In a dummy's chest, two upright rails on each side hold a plate away from the shoulder. The plate anchors two air muscles that pull up toward the shoulder, so they squeeze the rails. Datum: the rail's foot.

- The plate, 16 mm thick, lies under the foot and is held by an M4 screw from below, on the rail's axis.
- The top is bonded in a socket whose mouth is 244 mm up and whose floor is 274 mm up; the socket will be shaped to suit the rail.
- Skins are fixed from the side by M4 screws, 33 and 174 mm up.
- Compression: up to 1.2 kN in each rail.
- A muscle, 30 mm thick at half pressure, runs alongside, its axis 32 mm from the rail's, measured square to the skins' screws.
- Radar must not see a metal frame.
- Forty a year.

This is a strut with three threaded holes, so a straight length of sawn stock is enough. Phenolic laminate is not metal and takes a tapped thread, which saves inserts.

The section is 10 × 16 mm and the length 274. At 1.2 kN the compression is only 10 MPa, even at a screw's hole; buckling decides. Over the free 244 mm, taking a stiffness of 7 GPa and pinned ends, it buckles across its thin side at π² × 7000 × 1333 / 244² = 1.5 kN. The foot is not held sideways, but the muscles' pull points at the bonded top, which gives about the same limit. The margin is small and should be tested.

The 10 mm lies along the skins' screws and gives them that much thread, tapped right through. The 16 mm lies toward the muscle and leaves 9 mm to it at half pressure, for it to swell into. The foot has a tapped hole about 15 mm deep for the plate's screw, which only holds the plate on, since the muscles press it against the rail.

The part in FreeCAD (millimetres):

```python
"""Torso rail, drawn upright with its foot at Z = 196, not at the origin."""

import math
import FreeCAD as App
import Part
from FreeCAD import Vector

PITCH = {3: 0.5, 4: 0.7, 5: 0.8, 6: 1, 7: 1, 8: 1.25, 10: 1.5}
TAP_DRILL = {3: 2.5, 4: 3.3, 5: 4.2, 6: 5, 7: 6, 8: 6.8}
SHELL_SCREW = (4, 30)
SEAT_T = {"trunk": 12, "head": 8, "shoulder": 16, "elbow": 8, "hip": 12, "knee": 16}  # thickness of the muscles' seats; the shoulder's is the plate under this rail
ANCHOR_Z = 196
RAIL_T = 10
RAIL_W = 16
RAIL_Z = (ANCHOR_Z, 470)
BELLY_SCREW_Z = 229
CHEST_SCREW_Z = 370


def rod(start, end, d):
    """A round bar, or a plain hole, from point to point."""
    along = Vector(*end) - Vector(*start)
    return Part.makeCylinder(d / 2, along.Length, Vector(*start), along)


def drill_point(d, angle=118):
    return d / 2 / math.tan(math.radians(angle / 2))


def tap_depths(screw, grip):
    """The tap goes two pitches past the screw's tip, and the drill two more."""
    size, length = screw
    return [length - grip + k * PITCH[size] for k in (2, 4)]


def make_torso_rail():
    rail = Part.makeBox(RAIL_T, RAIL_W, RAIL_Z[1] - RAIL_Z[0], Vector(-RAIL_T / 2, -RAIL_W / 2, RAIL_Z[0]))
    for z in (BELLY_SCREW_Z, CHEST_SCREW_Z):
        rail = rail.cut(rod((-RAIL_T, 0, z), (RAIL_T, 0, z), 4))

    size = SHELL_SCREW[0]
    core = TAP_DRILL[size]
    threaded, drilled = tap_depths(SHELL_SCREW, SEAT_T["shoulder"])
    rail = rail.cut(rod((0, 0, ANCHOR_Z), (0, 0, ANCHOR_Z + threaded), size))
    rail = rail.cut(rod((0, 0, ANCHOR_Z), (0, 0, ANCHOR_Z + drilled), core))
    rail = rail.cut(Part.makeCone(core / 2, 0, drill_point(core), Vector(0, 0, ANCHOR_Z + drilled)))
    return rail.removeSplitter()


result = make_torso_rail()
Part.show(result)
```
